This is the lower yoke of a three-limb transformer core, 250 kVA at 50 Hz. It closes the magnetic circuit under three wound limbs.
- Limbs: centres 330 mm apart. Their section is built of strips 160, 145, 125, 100 and 70 mm wide, to total stack depths of 57, 88, 115, 137 and 154 mm.
- The limbs' ends will be cut to suit the joint chosen here.
- Voltage: 6.79 V a turn. Flux density at most 1.6 T, with steel filling 97% of the stack.
- The whole core and its joints may lose at most 350 W when idle.
- Clamps press on the two outer faces, 154 mm apart. No bolt may pass through the core.
- The yoke is stacked first, and the limbs are then set into it.
- It works in mineral oil.
- Yearly need: 300.

An outer limb's whole flux turns into the yoke, so the yoke needs the limb's full section. I repeat the five strip widths and stack depths, which gives 204 cm² gross and 198 cm² of steel. The flux density is 6.79/(4.44 x 50 x 0.0198), about 1.55 T.

Idle loss decides the material. Grain-oriented steel loses little along its rolling direction and much more across it, so the flux should leave each strip only where the next one begins. The ends are therefore sheared at 45°, and a right-angled notch to the yoke's centre line takes a pointed middle limb.

If all joints lay in one plane, the flux would have to cross a gap there. Alternate books of sheets are cut with their joints shifted 5 mm one way and 5 mm the other. Limb and yoke then overlap by 10 mm, measured along the limb, and the flux passes through the neighbouring sheets. The clamps hold these laps by friction, so the strips need no holes.

A book is only two sheets of 0.23 mm, just under 0.5 mm, and the joints shift in turn through the whole stack of 324 books. Thicker books would be quicker to lay. But with two to a packet on each side of the middle they would measure 4 to 14 mm, which is about 18 to 60 sheets, and the two in the middle would be cut alike and make 28.5 mm together. Most sheets would then have no neighbour that bridges their gap, and the core couldn't be counted on to stay within 350 W.

I ask the limbs' designer for ends in the same books, long where the yoke's are short. The limbs are set in book by book, before the clamps close.

The whole core holds about 460 kg of steel. I choose a domain-refined grade that loses at most 0.75 W/kg at 1.7 T. At 1.55 T that makes at most 460 x 0.75 x (1.55/1.7)², about 287 W, and with a fifth more for joints and corners 344 W. This leaves only 6 W, and the fifth is a rule of thumb, so the first core's idle loss has to be measured.

CAD program (CadQuery, mm):

```python
"""Yoke."""

import cadquery as cq

SIDES = (-1, 1)
LIMB_PITCH = 330
CORE_STEPS = [(160, 57), (145, 88), (125, 115), (100, 137), (70, 154)]  # strip width, stack
STRIP_W = CORE_STEPS[0][0]
CLAMP_L = 980
CORE_LAP = 10
CORE_SHEET, CORE_FILL = 0.23, 0.97
BOOK = 2 * CORE_SHEET / CORE_FILL  # two sheets; each packet takes a whole number of books


def core_bar(mitres):
    """Stepped packets of strip along x, stacked along z. Their books are sheared long and short in turn, so that limbs and yokes
    interleave; mitres gives a book's outline. All are drawn long first, and every second one is then cut short."""
    levels = sorted(side * stack / 2 for _, stack in CORE_STEPS for side in SIDES)
    books = []  # foot and thickness
    for z0, z1 in zip(levels, levels[1:]):
        count = round((z1 - z0) / BOOK)
        book = (z1 - z0) / count
        books += [(z0 + k * book, book) for k in range(count)]

    bar = cq.Workplane("XY")
    for width, stack in CORE_STEPS:
        bar = bar.union(cq.Workplane("XY").box(CLAMP_L, width, stack))
    bar = bar.intersect(
        cq.Workplane("XY")
        .workplane(offset=levels[0])
        .polyline(mitres(-CORE_LAP / 2))
        .close()
        .extrude(levels[-1] - levels[0])
    )

    waste = cq.Workplane("XY")  # all that lies outside the short books' outline
    for z, book in books[1::2]:
        waste = waste.add(
            cq.Workplane("XY")
            .workplane(offset=z)
            .rect(CLAMP_L, 2 * STRIP_W)
            .polyline(mitres(CORE_LAP / 2))
            .close()
            .extrude(book)
        )
    return bar.cut(waste)


x, w = LIMB_PITCH, STRIP_W * 0.6

result = core_bar(lambda lap: [(a, b - lap) for a, b in ((-x - w, -w), (x + w, -w), (x - w, w), (w, w), (0, 0), (-w, w), (w - x, w))])
```
